Stretch film slips on bare steel, so each of the two driven rollers in a pallet wrapper needs a covering that grips it. The steel core is 60 mm across and 534 mm long; measured from its lower end, the 500 mm film runs between 16 and 516 mm. The finished roller must be 70 mm across, because the stretch speed and the neighbours' places are set for that. An idler is pressed 0.5 mm into the surface along its whole length, and 290 N of film pull, 480 N at peak, passes through the covering at up to 92 m/min. The wrapper is built 200 times a year.

The covering has to grip, give way under the idler and recover. NBR does all three, and it can be had as tube, so no mould is needed: a length is sawn off, pushed over the core and bonded.

On the core the bore is 60.1 mm, which leaves 0.05 mm all round for the adhesive. Bought tube doesn't hold that: its bore can be out by half a millimetre, and a loose sleeve would bond in patches. So the tube is ordered with a 59 mm bore, which is still tight on the core when it is half a millimetre over, and goes on stretched, eased by the wet adhesive. The bond has an easy life: 480 N at 35 mm is 17 N m, or 560 N at the core's surface, spread over 98,000 mm².

At 70 mm outside the wall is 4.95 mm, so the idler's 0.5 mm is a tenth of it, a squeeze that rubber stands turn after turn. After bonding the surface is ground true, since tube alone isn't round enough for an even nip. Tube of 70 mm has nothing to spare for that: it would end under size, and each 0.1 mm ground off the radius takes a fifth of the idler's squeeze. So the tube is ordered 72 mm outside, which leaves about 1.5 mm a side on the core, and is ground down to 70 mm.

It is 522 mm long and leaves 6 mm of core bare at each end. The film then has 10 mm of rubber beyond its lower edge and 12 mm beyond the upper one, in case it wanders. Going on stretched by about 1.5% makes the tube some 4 mm shorter, so it is sawn 530 mm long and trimmed on the core.

The model, in build123d:

```python
"""Roller sleeve. Its lower end is at z = 0, 6 mm above the core's lower end; CORE_Z gives the core's ends above the floor."""

from build123d import *

ROLLER_D = 70
CORE_D = 60
CORE_Z = (58, 592)


def outline(corners, plane=Plane.XY):
    """A closed sketch through corners (x, y), or (x, y, radius) where they are rounded."""
    with BuildSketch(plane) as sketch:
        Polygon(*[c[:2] for c in corners], align=None)
        for c in corners:
            if len(c) > 2:
                fillet(sketch.vertices().sort_by_distance((c[0], c[1], 0))[0], c[2])
    return sketch.sketch


def span(xs, ys, radius=None):
    """The corners of a rectangle."""
    return [(xs[i], ys[j], radius)[:3 if radius else 2] for i, j in ((0, 0), (1, 0), (1, 1), (0, 1))]


def turned(profile, plane=Plane.XY, mode=Mode.ADD):
    """Revolves a half section of (radius, height) about the plane's normal."""
    section = Plane(plane.origin, plane.x_dir, -plane.y_dir)
    revolve(outline(profile, section), Axis(plane.origin, plane.z_dir), mode=mode)


# Drawn at its finished size, bonded, trimmed and ground; it is sawn 530 long from tube of 59 bore and 72 outside
with BuildPart() as sleeve:
    turned(span((CORE_D / 2 + 0.05, ROLLER_D / 2), (0, CORE_Z[1] - CORE_Z[0] - 12)))

result = sleeve.part
```
